Design the pinion that drives the last wheel in a microscope's fine-focus reduction. It turns on a fixed 3 mm steel pin together with a separate brass wheel, 2.5 mm wide and bored 4.5 mm, which brings in the drive.

Heights are along the pin, from the lower face of the output wheel. That wheel has 52 teeth, module 0.4, 20°, with a profile shift of -0.3. It is 2.5 mm wide, its axis is 13.2 mm away, and the stage must give 52:14. A plate lies between the two wheels from 2.7 to 5.2 mm, with an 8 mm hole around the pin. The separate wheel belongs at 5.5 to 8.0 mm, where its own driver runs. There is a floor at -0.2 mm, and the next gear starts at 8.1 mm.

With the focus forced against a stop, the output wheel carries 0.5 N m, which puts 48 N on this pinion's teeth. One per instrument makes 400 a year.

The drive comes in above a plate and leaves below it, so the pinion has to be long enough to pass through. Its 14 teeth run for 5.5 mm, from the output wheel up to the separate wheel. At 6.6 mm across the tips they clear the plate's 8 mm hole by 0.7 mm all round.

Forced at a stop, the teeth see about 160 MPa (48 / (2.5 × 0.4 × 0.3)). That is too much for plastic, so the pinion is hobbed in brass. A profile shift of +0.3 avoids the undercut that 14 teeth would otherwise have and matches the wheel's -0.3.

The upper 2.5 mm is a plain spigot of 4.46 mm, to which the separate wheel is soldered. The joint carries about 1.7 MPa (135 / 2.23 / 35). The spigot is thinner than the tooth roots, so the hob runs out over it and the teeth's ends form a shoulder for the wheel.

The bore is 3.03 mm, to turn freely on the pin, and leaves 0.7 mm of wall in the spigot.

The model, in CadQuery:

```python
"""Lay pinion, drawn upside down: z = 0 is the spigot's free end, which sits 8 mm above the output wheel's lower face, and z runs down the pin."""

import math
import cadquery as cq

EASY = 0.03


def polar(r, angle):
    return r * math.cos(math.radians(angle)), r * math.sin(math.radians(angle))


FINE_D = 3
GEAR_M = 0.4
SMALL_Z = 14
SHIFT = 0.3
BACKLASH = 0.04
SMALL_W = 3
LARGE_W = 2.5
GEAR_STEP = 2.8
SPIGOT_D = 4.5
GEAR_BORE = FINE_D + EASY
WHEEL_AT = 72.4
GEAR_AT = 77.7
LAY_W = GEAR_AT + SMALL_W - GEAR_STEP - WHEEL_AT


def gear(m, z, shift=0, start=0):
    """Involute teeth, 20 degrees, one of them centred on the angle start."""
    pressure, pitch = math.radians(20), m * z / 2
    base, root, tip = pitch * math.cos(pressure), pitch - m * (1.25 - shift), pitch + m * (1 + shift)
    involute = lambda r: math.tan(a := math.acos(min(base / r, 1))) - a
    half = lambda r: math.degrees((m * (math.pi / 2 + 2 * shift * math.tan(pressure)) - BACKLASH) / (2 * pitch) + involute(pitch) - involute(r))
    low = max(base, root)
    mid = (low + tip) / 2
    outline = cq.Workplane("XY")
    for k in range(z):
        a = start + 360 * k / z
        foot = polar(root, a - half(low))
        outline = outline.lineTo(*foot) if k else outline.moveTo(*foot)
        if low > root:
            outline = outline.lineTo(*polar(low, a - half(low)))
        outline = (
            outline.threePointArc(polar(mid, a - half(mid)), polar(tip, a - half(tip)))
            .lineTo(*polar(tip, a + half(tip)))
            .threePointArc(polar(mid, a + half(mid)), polar(low, a + half(low)))
        )
        if low > root:
            outline = outline.lineTo(*polar(root, a + half(low)))
    return outline.close()


teeth = gear(GEAR_M, SMALL_Z, SHIFT).extrude(LAY_W).translate((0, 0, LARGE_W))

pinion = (
    cq.Workplane("XY")
    .circle(SPIGOT_D / 2 - 0.02)
    .extrude(LARGE_W)
    .union(teeth)
    .faces("<Z")
    .workplane(origin=(0, 0, 0))
    .hole(GEAR_BORE)
)

result = pinion
```
